Two of the four rotors on a 92 g indoor drone turn anticlockwise, seen from above. Design their propeller; 6,000 a year.

Origin: shaft axis, z 0 at the motor's end face.

- Shaft: plain, 1.0 mm diameter, 6.0 mm long. The propeller must push on, stay on, and come off with a fork.
- Motor cap below: 9.3 mm diameter, top at z 1.4; the fork bears on it and lifts under the blades.
- Fuselage lid: top at z 4.9, starting 27 mm from the axis. Blades may pass over it with at least 2 mm to spare.
- Next propeller's axis: 87 mm away.
- Decorative cap on top: head 4.5 mm, stem 2.4 mm diameter and 1.2 long, glued in.
- Thrust: 0.24 N in hover on no more than 1.4 mN m; 0.37 N at 25,100 rpm. Peak torque 3 mN m.
- It will hit walls and floors.

PA6 bends in a crash where a stiffer plastic would snap, and moulding repeats the blade exactly.

Two blades of 64 mm span keep the disc large for low hover power and stay 23 mm clear of the next propeller. Chord peaks at 8.6 mm at 17 mm radius; the angle falls from 25° near the hub to 8° at the tip. At 25,100 rpm a plain bar of this length sees 1130 x 2628² x 0.032² / 2 = 4 MPa, which is little. Edges are 0.45 mm thick so that the melt fills them.

A 2° upward cone lifts the tips about 1 mm and keeps the blades just over 2 mm above the lid.

The blind bore, 0.95 mm, grips about 4 mm of shaft, and its end sets the height. It is held to ±0.03 mm, since grip alone carries the torque: an estimated 5 mN m at the loose end, still to be tested. The hub starts at z 1.6, and a 2.5 mm socket on top takes the cap.

CAD program (FreeCAD, mm):

```python
"""Propeller CCW. Heights are measured from the craft's belly: the motor's end face, z 0 in the brief, is at 25.9."""

import math
import FreeCAD as App
import Part
from FreeCAD import Vector

PLAY = 0.1  # of the cap's stem in its socket, on the diameter and in depth
LEAD_IN = 0.3
CAN_L = 20
SHAFT_OUT = 6
MOTOR_Z = 5.9
COLLAR_Z1 = 24.9
TRIM_H = 2.4
HUB_D, HUB_NECK_D, HUB_Z1, HUB_BLEND_R, BLADE_Z = 4.9, 3.9, 34.8, 2.5, 32.7
HUB_Z0 = COLLAR_Z1 + TRIM_H + 0.2  # 0.2 over the motor cap, on which the fork bears to lift under the blades' roots
HUB_BORE = 0.95
BLADE_CONE = 2  # keeps the blades just over 2 above the lid
BLADE_EDGE = 0.45  # blunt, so that the melt fills it
ROOT_ROWS = ((1.2, 4.2, 26, 1.7, 1.2), (2.4, 4.6, 26, 1.55, 0.7), (3.1, 4.9, 26, 1.3, 0.2))  # the blend into the hub: radius, chord, angle, thickness, swell of the underside
BLADE_ROWS = (  # radius, chord, angle, thickness
    (4, 5.4, 25, 1.2), (5.5, 6.2, 24, 1.12), (7.5, 7.1, 22, 1.05), (12, 8.3, 18, 0.95), (17, 8.6, 15, 0.9),
    (22, 8.0, 12, 0.85), (26, 6.9, 10, 0.8), (29, 5.7, 9, 0.75), (31, 4.6, 8, 0.7), (32, 3.2, 8, 0.65),
)
CAP_D = 4.5
CAP_STEM_D, CAP_STEM_L = 2.4, 1.2


def line(a, b):
    return Part.LineSegment(a, b).toShape()


def bezier(*poles):
    curve = Part.BezierCurve()
    curve.setPoles(list(poles))
    return curve.toShape()


def turned(edges):
    """A body of revolution about z, from the edges of a closed profile in the XZ plane."""
    return Part.Face(Part.Wire(edges)).revolve(Vector(0, 0, 0), Vector(0, 0, 1), 360)


def blade_z(r):
    return BLADE_Z + (r - ROOT_ROWS[0][0]) * math.tan(math.radians(BLADE_CONE))


def blade_section(r, chord, angle, thickness, swell=0):
    half, slope = chord * math.cos(math.radians(angle)) / 2, math.tan(math.radians(angle))
    at = lambda k, rise: Vector(r, k * half, blade_z(r) + k * half * slope - BLADE_EDGE / 2 + rise)
    camber = thickness - BLADE_EDGE
    return Part.Wire([
        line(at(-1, BLADE_EDGE), at(-1, 0)),
        bezier(at(-1, 0), at(0, -2 * swell), at(1, 0)),
        line(at(1, 0), at(1, BLADE_EDGE)),
        bezier(at(1, BLADE_EDGE), at(0.8, BLADE_EDGE + 1.6 * camber), at(-0.4, BLADE_EDGE + camber), at(-1, BLADE_EDGE)),
    ])


def blade_loft(rows):
    return Part.makeLoft([blade_section(*row) for row in rows], True, False, False, 8)


def make_hub():
    r, neck = HUB_D / 2, HUB_NECK_D / 2
    corners = [Vector(x, 0, z) for x, z in (
        (0, HUB_Z0), (neck, HUB_Z0), (neck + 0.1, BLADE_Z - 2.9), (r, BLADE_Z - 1.6),
        (r, BLADE_Z + 1.5), (CAP_D / 2 + 0.05, HUB_Z1), (0, HUB_Z1),
    )]
    edges = []
    start = corners[0]
    for before, corner, after in zip(corners, corners[1:], corners[2:]):
        if HUB_Z0 + 0.5 < corner.z < HUB_Z1 - 0.3:
            # Round the corner with an arc tangent to both sides
            back = (before - corner).normalize()
            ahead = (after - corner).normalize()
            half = back.getAngle(ahead) / 2
            reach = HUB_BLEND_R / math.tan(half)
            middle = corner + (back + ahead).normalize() * (HUB_BLEND_R / math.sin(half) - HUB_BLEND_R)
            arc_start, arc_end = corner + back * reach, corner + ahead * reach
            edges.append(line(start, arc_start))
            edges.append(Part.Arc(arc_start, middle, arc_end).toShape())
            start = arc_end
        else:
            edges.append(line(start, corner))
            start = corner
    edges.append(line(start, corners[-1]))
    edges.append(line(corners[-1], corners[0]))
    return turned(edges)


def make_propeller_ccw():
    """Two flat-bottomed blades along x; the leading edge of the one on +x is toward +y."""
    blade = blade_loft(BLADE_ROWS).fuse(blade_loft((*ROOT_ROWS, BLADE_ROWS[0]))).removeSplitter()
    other_blade = blade.rotated(Vector(0, 0, 0), Vector(0, 0, 1), 180)
    propeller = make_hub().fuse([blade, other_blade]).removeSplitter()

    # Blind bore for the shaft, whose end sets the height, and a socket for the cap
    shaft_end = MOTOR_Z + CAN_L + SHAFT_OUT
    bore = turned(Part.makePolygon([
        Vector(0, 0, HUB_Z0),
        Vector(HUB_BORE / 2 + LEAD_IN, 0, HUB_Z0),
        Vector(HUB_BORE / 2, 0, HUB_Z0 + LEAD_IN),
        Vector(HUB_BORE / 2, 0, shaft_end),
        Vector(0, 0, shaft_end),
        Vector(0, 0, HUB_Z0),
    ]).Edges)
    socket_depth = CAP_STEM_L + PLAY
    socket = Part.makeCylinder((CAP_STEM_D + PLAY) / 2, socket_depth, Vector(0, 0, HUB_Z1 - socket_depth))
    return propeller.cut(bore).cut(socket).removeSplitter()


result = make_propeller_ccw()
Part.show(result)
```
